Each of a robot's two drive wheels needs a slide that holds its fixed axle and moves 10 mm up and down. Positions are from the axle's centre at mid travel. The axle, 16 mm with flats 13.9 apart, offers 40 mm of length, whose middle is 68 mm inboard of the tyre's middle. A cap clamps it from below with four M8 screws on 20 x 34 mm and leaves a 1 mm gap. Two 12 mm upright posts stand 54 mm ahead and behind, each with two ball bushings 19 mm across and 28 long; rubber stops on them end 5 mm up when the slide is lowest by 10. Springs press on its top at 71 mm with 54 N a post. A 16 mm cam roller enters 10.4 mm from inboard, 52 mm up, 30 to 32 mm ahead on either wheel. Worst axle load: 589 N up and 40 N m. 600 a year.

The wheel puts up to 40 N m on the slide, so bushings and axle must be true to each other. I mill it from 6061-T6 in one set-up for both 19 mm bores and the axle slot, then lay it on its side for the roller's track.

The body is 140 x 40 and 56 high, just the length of two bushings. Its underside lies 15 mm above the axle, so it meets the rubber stops after 10 mm. A saddle 56 mm long reaches down to the axle. Its slot, 16.2 wide, takes the upper flat, so the axle can't turn. Over 20 mm of screw spacing the 40 N m pull two M8 screws with 1 kN each; the threads are 16 deep.

The track is 82 mm long and centred. The roller needs 32 + 8 = 40 mm to one side, and 41 are there both ways, so one part serves both wheels.

The part in build123d (millimetres):

```python
"""Wheel carrier. It slides on two posts; the axle's upper flat lies in its slot, and the cam roller in the track in its inboard side.

Drawn at mid travel, with z = 0 on the floor: the axle's centre lies at z = 85, the middle of its clamped length at x = 0, and inboard is -x.
"""

import math
from build123d import *

PITCH = {3: 0.5, 4: 0.7, 5: 0.8, 6: 1, 8: 1.25, 12: 1}
WHEEL_R = 85
AXLE_D = 16
AXLE_FLATS = 13.9
CARRIER_W = 40
CARRIER_L = 140
CARRIER_Z = 100
CARRIER_H = 56
SADDLE_L = 56
CLAMP_GAP = 1
CLAMP_SCREW = (10, 17)
GUIDE_Y = 54
BUSH_D = 19
BUSH_LEAD = 0.4
SHAFT_Z = 137
ROLLER_D = 16
ROLLER_PLAY = 0.06
TRACK_L, TRACK_DEPTH, TRACK_R = 82, 11.5, 6


def tan(degrees):
    return math.tan(math.radians(degrees))


def outline(corners, inset=0):
    """A polygon through corners (u, v) or (u, v, radius), drawn in by inset."""
    if sum(a[0] * b[1] - a[1] * b[0] for a, b in zip(corners, [*corners[1:], corners[0]])) < 0:
        corners = corners[::-1]
    points, runs = [Vector(c[0], c[1]) for c in corners], []
    for k, corner in enumerate(corners):
        before, after = (points[k] - points[k - 1]).normalized(), (points[(k + 1) % len(points)] - points[k]).normalized()
        turn = math.atan2(before.cross(after).Z, before.dot(after))
        point = points[k] + Vector(0, 0, 1).cross(before + after) * (inset / (1 + before.dot(after)))
        radius = max(corner[2] - inset * math.copysign(1, turn), 0) if len(corner) > 2 and corner[2] else 0
        reach = radius * abs(math.tan(turn / 2))
        runs.append((point - before * reach, before, point + after * reach))
    with BuildSketch() as shape:
        with BuildLine():
            for (start, way, end), (following, _, _) in zip(runs, [*runs[1:], runs[0]]):
                if (end - start).length > 1e-6:
                    TangentArc(start, end, tangent=way)
                if (following - end).length > 1e-6:
                    Line(end, following)
        make_face()
    return shape.face()


def slab(x=(-500, 500), y=(-500, 500), z=(0, 1500)):
    return Solid.make_box(x[1] - x[0], y[1] - y[0], z[1] - z[0], Plane((x[0], y[0], z[0])))


def turned(profile, arc=360):
    """A body of revolution about z through corners (r, z) or (r, z, radius); an arc is centred on -y."""
    with BuildPart() as body:
        revolve(Plane.XZ.rotated((0, 0, -90 - arc / 2 if arc < 360 else 0)) * outline(profile), Axis.Z, arc)
    return body.part


def mirrored(points):
    """The points, and their mirror images in x in the opposite order."""
    return [*points, *[(-p[0], *p[1:]) for p in reversed(points) if p[0]]]


def square(x, y, at=(0, 0)):
    return [(at[0] + i * x, at[1] + j * y) for j in (-1, 1) for i in (-1, 1)]


def tapped(d, depth, at, way):
    """A blind tapped hole, with the drilled room and the drill's point below it."""
    core, end = (d - PITCH[d]) / 2, depth + 3 * PITCH[d]
    return Plane(origin=at, z_dir=way) * turned([(0, 0), (d / 2, 0), (d / 2, depth), (core, depth), (core, end), (0, end + core / tan(59))])


UP = (0, 0, 1)
CLAMP_SCREWS = square(*CLAMP_SCREW)
CARRIER_TOP = CARRIER_Z + CARRIER_H
AXLE_SLOT, CLAMP_TAP = AXLE_D + 0.2, 16


def axle_slot():
    return slab(y=(-AXLE_SLOT / 2, AXLE_SLOT / 2), z=(WHEEL_R - AXLE_FLATS / 2, WHEEL_R + AXLE_FLATS / 2))


face = WHEEL_R + CLAMP_GAP / 2
with BuildPart() as carrier:
    side = mirrored([(SADDLE_L / 2, face), (SADDLE_L / 2, CARRIER_Z), (CARRIER_L / 2, CARRIER_Z), (CARRIER_L / 2, CARRIER_TOP)])
    extrude(Plane.YZ * outline(side), CARRIER_W / 2, both=True)
    add(axle_slot(), mode=Mode.SUBTRACT)
    with Locations((0, -GUIDE_Y), (0, GUIDE_Y)):
        add(turned([(0, CARRIER_Z), (BUSH_D / 2 + BUSH_LEAD, CARRIER_Z), (BUSH_D / 2, CARRIER_Z + BUSH_LEAD), (BUSH_D / 2, CARRIER_TOP), (0, CARRIER_TOP)]), mode=Mode.SUBTRACT)
    add([tapped(8, CLAMP_TAP, (*p, face), UP) for p in CLAMP_SCREWS], mode=Mode.SUBTRACT)
    with BuildSketch(Plane.YZ.offset(-CARRIER_W / 2)), Locations((0, SHAFT_Z)):
        RectangleRounded(TRACK_L, ROLLER_D + ROLLER_PLAY, TRACK_R)
    extrude(amount=TRACK_DEPTH, mode=Mode.SUBTRACT)

result = carrier.part
```
